You are designing the fixed axle of a track's idler wheel. The wheel turns on two 25 × 52 × 15 ball bearings, whose inner faces are 46 mm apart. The axle sits between the legs of a bent, coated beam, 99.3 to 100.5 mm apart. One M16 bolt from outside passes through everything and clamps the legs onto the axle. It runs in a 17 mm slot in each leg. When the bolt is slackened, the axle must slide along the beam to tension the track. Loose spacers fill the room between the bearings and the axle's ends. A fork holds the axle by those spacers, 47.3 mm to each side of the middle. The greatest load is 4.8 kN, shared by the bearings. Mud and water get at the ends. 400 a year.

Sliding when slack and gripping when tight is a matter of length. At 99.2 mm the axle still has 0.1 mm of play in the narrowest beam, and in the widest the bolt has 1.3 mm to close, which the legs do by springing.

The bolt runs through the middle, so the axle is hollow, with a 17 mm bore drilled from both ends. That leaves a 4 mm wall under the bearings. Each bearing passes on 2.4 kN, about 19 mm inside the beam's leg: 46 N m on a section modulus of 1,200 mm³ is 38 MPa.

The bolt loads the axle far more, so I limit its torque. An M16 of class 8.8, fully tightened at about 200 N m, presses with some 80 kN. That is 305 MPa in the wall's 263 mm², about the yield of normalised C45. The slot leaves each end only 63 mm² of the leg to bear on. The spacers end flush with the axle and would share the load, but a bearing may be 0.12 mm narrow, and then the axle's end bears alone, at about 1,260 MPa: the ends would dent the legs and no longer slide. So I set this bolt at 60 N m, on the assembly drawing and in the manual, since it is tightened again each time the track is tensioned. That gives about 24 kN, 91 MPa in the wall and 380 MPa at the ends, where the legs' mild steel bears some 490 MPa. At a friction of 0.15 the two ends then grip with up to 7.2 kN, less what it takes to spring the legs, and the fork holds the axle along the beam besides.

A collar 31 mm in diameter and 46 mm long sets the bearings' distance. The seats are 24.98 mm, so a workshop can slide the bearings on by hand. I turn it from C45 bar and blacken it, which adds no thickness to the seats.

The model, in CadQuery:

```python
"""Idler axle. Hollow, so that one bolt clamps it from outside, at 60 N m and no more, or the ends dent the beam's legs."""

import cadquery as cq

BEARING_D = 25
BEARING_W = 15
BEARING_OUT = 38  # outer face of a wheel bearing from the wheel's middle
BEARING_IN = BEARING_OUT - BEARING_W
JOURNAL_R = (BEARING_D - 0.02) / 2
BEAM_W = 110
BEAM_T = 5
BEAM_INSIDE = BEAM_W / 2 - BEAM_T
AXLE_PLAY = 0.4  # at each end, for the beam's bends and coat; the M16 bolts spring its legs onto the axles
AXLE_HALF = BEAM_INSIDE - AXLE_PLAY
CLEAR = {3: 3.4, 4: 4.5, 5: 5.5, 6: 6.6, 8: 9, 10: 11, 16: 17}


def stepped(ends, radii):
    """The outline of a shaft with a collar between two seats, from its upper end down."""
    (a, b, c, d), (r, collar, q) = ends, radii
    return [(q - 1, d), (q, d - 1), (q, c), (collar - 0.5, c), (collar, c - 0.5), (collar, b + 0.5), (collar - 0.5, b), (r, b), (r, a + 1), (r - 1, a)]


AXLE = stepped((-AXLE_HALF, -BEARING_IN, BEARING_IN, AXLE_HALF), (JOURNAL_R, 15.5, JOURNAL_R))

axle = (
    cq.Workplane("XZ")
    .polyline([(CLEAR[16] / 2, AXLE[0][1]), *AXLE, (CLEAR[16] / 2, AXLE[-1][1])])
    .close()
    .revolve(360, (0, 0, 0), (0, 1, 0))
)

result = axle
```
